Design the seat for a 23 kg foot-mounted gearmotor on a tubular frame.

The datum is the centre of the motor's foot pattern: four M8 positions at 50 mm either way along the output shaft and 72 mm either way across it. The motor stands on M8 studs, which lift it to tension its chain.

Under the datum runs a 100 mm wide tube, parallel to the shaft. It ends at a crossing tube whose near face is 65 mm toward the output; that tube is 60 mm wide, and the tops are level. Posts stand on the crossing tube from 100 mm to either side of the datum.

The chain runs 145 mm from the datum on the output side and pulls down with up to 2.1 kN. 60 a year.

The foot pattern is wider than the tube beneath: the studs stand 22 mm beyond its edges. A plate has to bridge that, and it lets the M8 threads run right through into free air.

I use 10 mm S235, laser cut to 170 x 176 mm, tapped and welded to both tubes. Ten millimetres give the studs more than one diameter of thread.

The chain hangs 95 mm outside the outer studs and presses 2.1 x 195 / 100 = 4.1 kN on that pair. One stud bends the overhang with 2.05 kN x 22 mm = 45 N m; on a 60 mm wide strip that is 45 MPa.

Toward the output the plate runs 35 mm on to the crossing tube, which supports it near those studs. Sideways it ends at 88 mm, 12 mm before the posts.

CAD program (build123d, mm):

```python
"""Conveyor plate."""

import math
from build123d import *

Z = Vector(0, 0, 1)
CUT = Mode.SUBTRACT
MOUNT_T = 10
CONVEYOR_MOTOR_BOLTS = [(x, y) for x in (-50, 50) for y in (-72, 72)]


def polar(centre, radius, degrees):
    return (centre[0] + radius * math.cos(math.radians(degrees)), centre[1] + radius * math.sin(math.radians(degrees)))


def heading(a, b):
    return math.degrees(math.atan2(b[1] - a[1], b[0] - a[0]))


def outline(nodes):
    """The face inside a band drawn anticlockwise round corners (x, y) and circles (x, y, r); r < 0 is a hollow."""
    nodes = [(*n, 0)[:3] for n in nodes]
    runs = []
    for a, b in zip(nodes, nodes[1:] + nodes[:1]):
        way = heading(a, b) + math.degrees(math.asin((a[2] - b[2]) / math.dist(a[:2], b[:2])))
        runs.append((polar(a, a[2], way - 90), polar(b, b[2], way - 90), polar((0, 0), 1, way), b[2]))
    edges = []
    for (start, end, way, radius), after in zip(runs, runs[1:] + runs[:1]):
        edges.append(Edge.make_line(start, end))
        if radius:
            edges.append(Edge.make_tangent_arc(end, way, after[0]))
    return Face(Wire(edges))


def rectangle(x0, x1, y0, y1, r=3):
    return outline([(x0 + r, y0 + r, r), (x1 - r, y0 + r, r), (x1 - r, y1 - r, r), (x0 + r, y1 - r, r)])


def plate(face, thickness, *holes):
    """A profile from z = 0 up, with holes given as (diameter, centres)."""
    with BuildSketch() as profile:
        add(face)
        for d, centres in holes:
            with Locations(*centres):
                Circle(d / 2, mode=CUT)
    extrude(profile.sketch, thickness, dir=Z)


with BuildPart() as piece:
    plate(rectangle(-70, 100, -88, 88), MOUNT_T, (8, CONVEYOR_MOTOR_BOLTS))

result = piece.part
```
